A robot gripper's jaws slide on a rail held ahead of the servo that moves them. This part carries the rail from the servo's front face. Datum is the output axis on that face, x across the jaws, y up.

- The face is 28.5 mm wide and runs from y = -11.25 to 35.25. M2.5 threads lie at (±11, -8) and (±11, 32).
- The output horn, 20.5 mm across, turns at the datum and stands 2 mm proud.
- Two round posts of 6 mm hold the rail at (±46, 0), each with an M3 screw put in from behind.
- The jaws' links sweep in front, from 5 mm ahead of the face. Their pivot screws reach further back. The tips of the two at the crank, 14 mm from the datum, come to 4 mm ahead of the face. The button heads of the two at the jaws, 5.7 mm across, come to 2.55 mm; one slides from x = 14.1 to 37.5 at y = 5, the other from x = -14.1 to -37.5 at y = -5. The part and its screw heads must clear them all.
- The load is 3 N at the grip point, 49.5 mm ahead of the face, in any direction.
- 120 a year; it moves with the hand, so keep it light.

Only 5 mm is free before the links, and the screw heads need 1.4 of it. Where the jaws' pivots slide, only 2.55 mm is free. That calls for a thin, stiff sheet, so I cut 2 mm aluminium 5052-H32 by laser and anodise it black. The links then pass the heads by 1.6 mm, and the screw tips at the crank pass them by 0.6 mm. The jaws' pivot heads pass the sheet by 0.55 mm, so it can be no thicker. With the jaws shut, one of them partly covers the screw head at (-11, -8), and only the domes of the two heads keep them 0.4 mm apart. That screw must keep its low button head.

The plate covers the servo's face and runs out in two wings that narrow towards the posts. A 21.5 mm hole clears the turning horn by 0.5 mm all round.

The wings are weakest at the 3.4 mm post holes, where 8.7 mm of width is left. A load of 3 N up or down, 48.5 mm ahead of the sheet's middle, twists each wing with 73 N mm. The shear stress there is 3 x 73 / (8.7 x 2²) = 6 MPa, so the sheet could be thinner for strength. The 2 mm is for stiffness.

The part in FreeCAD (millimetres):

```python
"""Wing plate."""

import math

import FreeCAD as App
import Part
from FreeCAD import Vector

CLEAR = {2: 2.4, 2.5: 2.9, 3: 3.4, 4: 4.5, 5: 5.5}  # clearance holes
THIN_SHEET = 2
SERVO_L = 46.5
SERVO_W = 28.5
SERVO_NOSE = 11.25
SERVO_TAIL = SERVO_L - SERVO_NOSE
SERVO_MID = SERVO_NOSE - SERVO_L / 2
CORNER_HOLES = [(SERVO_MID + x, y) for x in (20, -20) for y in (11, -11)]
HORN_D = 20.5
GRIP_HOLES = [(y, -x) for x, y in CORNER_HOLES]
POST_X = 46
WING_R = 5.8
WING_CHIN = -13
CORNER_R = 3


def line(a, b):
    return Part.LineSegment(Vector(*a), Vector(*b)).toShape()


def arc(a, b, c):
    return Part.Arc(Vector(*a), Vector(*b), Vector(*c)).toShape()


half, tip = SERVO_W / 2, POST_X + 1

# right half of the outline, with the rounded top corner
cx, cy = half - CORNER_R, SERVO_TAIL - CORNER_R
d = CORNER_R * math.sqrt(0.5)
front = Part.Wire([
    line((0, SERVO_TAIL), (cx, SERVO_TAIL)),
    arc((cx, SERVO_TAIL), (cx + d, cy + d), (half, cy)),
    line((half, cy), (half, 30)),
    arc((half, 30), (19.5, 17.5), (30.5, 10.3)),
    line((30.5, 10.3), (tip, WING_R)),
    arc((tip, WING_R), (POST_X + WING_R, 0), (tip, -WING_R)),
    line((tip, -WING_R), (half, WING_CHIN)),
    line((half, WING_CHIN), (0, WING_CHIN)),
    line((0, WING_CHIN), (0, SERVO_TAIL)),
])
wing = Part.Face(front).extrude(Vector(0, 0, THIN_SHEET))
plate = wing.fuse(wing.mirror(Vector(0, 0, 0), Vector(1, 0, 0))).removeSplitter()

holes = [(0, 0, HORN_D / 2 + 0.5)]
holes += [(x, y, CLEAR[2.5] / 2) for x, y in GRIP_HOLES]
holes += [(x, 0, CLEAR[3] / 2) for x in (-POST_X, POST_X)]
plate = plate.cut([Part.makeCylinder(r, THIN_SHEET + 2, Vector(x, y, -1)) for x, y, r in holes])

result = plate
Part.show(result)
```
